We need a wall that closes the space to the right of the freezer in an ice cream vending machine, and that carries two switches. Measure x to the right and y to the back from the shut door's left front corner, z from the floor.

- Shelf: top at z 848, front edge at y 160.
- Head rail: underside at z 1,768.5, from y 47.5 to 77.5.
- Freezer: right side at x 642, from y 55 back past y 185. Behind the wall, at y 452 and z 1,295, a screw's head stands out to x 645.5. Keep 5 mm clear so that it can slide out.
- Door: its back lies at y 40 when shut.
- Door switch: M8 x 1 barrel, 30 long, range 4 mm, its face at (728, 42, 1,400) looking forward.
- Key switch: 22.3 mm hole with a keyway on top, at (680, 174, 1,250), facing forward; its bezel is 29 mm across.

Shelf and rail are welded steel. The wall sees knocks and wet cloths. 200 a year.

The two switches sit 132 mm apart in depth, so one flat wall can't hold both. I fold a single 1.5 mm sheet of DC01 steel into a Z: 61 mm across beside the freezer, 124 mm forward, then 35 mm across behind the door. Two right-angle bends also stiffen a wall 920.5 mm high.

The rear leg starts at x 651, 9 mm from the freezer's side. With a gap of 7 mm the screw's head would pass the leg with only 3.5 mm when the freezer slides out, 1.5 mm less than asked; 9 mm leaves it 5.5 mm. The key switch sits near the leg's middle, so the 29 mm bezel clears both edge and bend. The front leg lies at y 51, which lets the door switch reach forward through an 8.4 mm hole to within 2 mm of the door. The leg's 35 mm leave room for a nut beside the bend.

Both holes are laser-cut in the flat. The wall is welded to shelf and head rail, then powder-coated with the frame, so no seam is left bare to the wet cloths.

CAD program (CadQuery, mm):

```python
"""Chamber wall."""

import cadquery as cq

HEIGHT = 1800
SKIN = 1.5
DOOR_DEPTH, FRONT = 40, 45  # the cabinet begins behind the door's gasket
AXIS_X = 426
TUBE = 30
CEILING = HEIGHT - SKIN
SHELF_Z = 848
SHELF_T = 2
LINER_Z = (400, 845)
RAIL_Z = (LINER_Z[0] + TUBE / 2, SHELF_Z - SHELF_T - TUBE / 2, CEILING - TUBE / 2)
WALL_Y, CHEEK_X = 175, 712  # middle planes of the sheet in the rear leg and in the leg that runs forward
DOOR_SWITCH = (728, DOOR_DEPTH + 2, 1400)
SERVICE_SWITCH, SERVICE_HOLE = (680, WALL_Y - SKIN / 2, 1250), 22.3  # its key lets the freezer be washed with the door open
CASE_HALF = 213


def upright_edges(body, points, z):
    """The upright edges at the given corners, whose middles lie at height z."""
    first, second = (cq.selectors.NearestToPointSelector((x, y, z)) for x, y in points)
    return body.edges("|Z").edges(first + second)


front = FRONT + 6
start = AXIS_X + CASE_HALF + 12  # the freezer slides out past this edge, with its screw's head 5.5 clear
end = CHEEK_X + 35
height = RAIL_Z[2] - TUBE / 2 - SHELF_Z
middle = SHELF_Z + height / 2
h = SKIN / 2

inner_bends = [(CHEEK_X - h, WALL_Y - h), (CHEEK_X + h, front + h)]
outer_bends = [(CHEEK_X + h, WALL_Y + h), (CHEEK_X - h, front - h)]

# The folded sheet
wall = (
    cq.Workplane("XY", origin=(0, 0, SHELF_Z))
    .polyline([
        (start, WALL_Y + h),
        outer_bends[0],
        inner_bends[1],
        (end, front + h),
        (end, front - h),
        outer_bends[1],
        inner_bends[0],
        (start, WALL_Y - h),
    ])
    .close()
    .extrude(height)
)
wall = upright_edges(wall, inner_bends, middle).fillet(SKIN)
wall = upright_edges(wall, outer_bends, middle).fillet(2 * SKIN)

door_switch_hole = cq.Workplane("XZ", origin=DOOR_SWITCH).circle(8.4 / 2).extrude(-20)

# IEC 60947-5-1: 22.3 with its keyway
key_height = 24.1 - SERVICE_HOLE / 2
service_switch_hole = (
    cq.Workplane("XZ", origin=SERVICE_SWITCH)
    .circle(SERVICE_HOLE / 2)
    .extrude(3, both=True)
    .union(
        cq.Workplane("XZ", origin=SERVICE_SWITCH)
        .center(0, key_height / 2)
        .rect(3.2, key_height)
        .extrude(3, both=True)
    )
)

result = wall.cut(door_switch_hole).cut(service_switch_hole)
```
